- Keeps a long compression spring from buckling in the suspension of an indoor delivery cart.
- Spring: 30 mm inside diameter, 245 mm free length, 152 mm long at rest.
- Datum is the spring's fixed upper seat, a 10 mm steel plate with a 10.5 mm hole on the spring's axis.
- The lower seat moves: 152 mm below the datum at rest, 124 at full bump, 192 at full droop. It has a 25 mm hole right through, with free space beneath.
- The piece must stay engaged with the lower seat over the whole travel and rub quietly, without grease.
- No load but the spring's sideways lean.
- Yearly need: 200.

A spring seven times as long as its mean diameter bows sideways when pressed, so something must stand inside it from end to end. I hang a plain rod from the upper seat and let it run through the hole in the lower one.

Its length follows from the droop: the lower seat falls to 192 mm, and 200 mm leaves 8 mm still in the hole. At 22 mm across it has 1.5 mm of room all round in the hole and 4 mm in the spring.

Acetal slides dry on metal and doesn't rattle as a steel rod would. It is sawn from stock rod and needs no turning. The upper end is tapped M10, 22 mm deep, for one screw through the seat; a 25 mm screw gives 15 mm of thread, ample for a part that carries only its own weight and some rubbing.

The part in OpenSCAD (millimetres):

```openscad
// Spring guide.

$fn = 96;

SPRING_GUIDE = [22, 200];
ROD_TAP = 22;
eps = 0.01;

d = SPRING_GUIDE[0];
length = SPRING_GUIDE[1];

difference() {
    translate([0, 0, -length])
        cylinder(d = d, h = length);
    translate([0, 0, -ROD_TAP])
        cylinder(d = 10, h = ROD_TAP + eps);
}
```
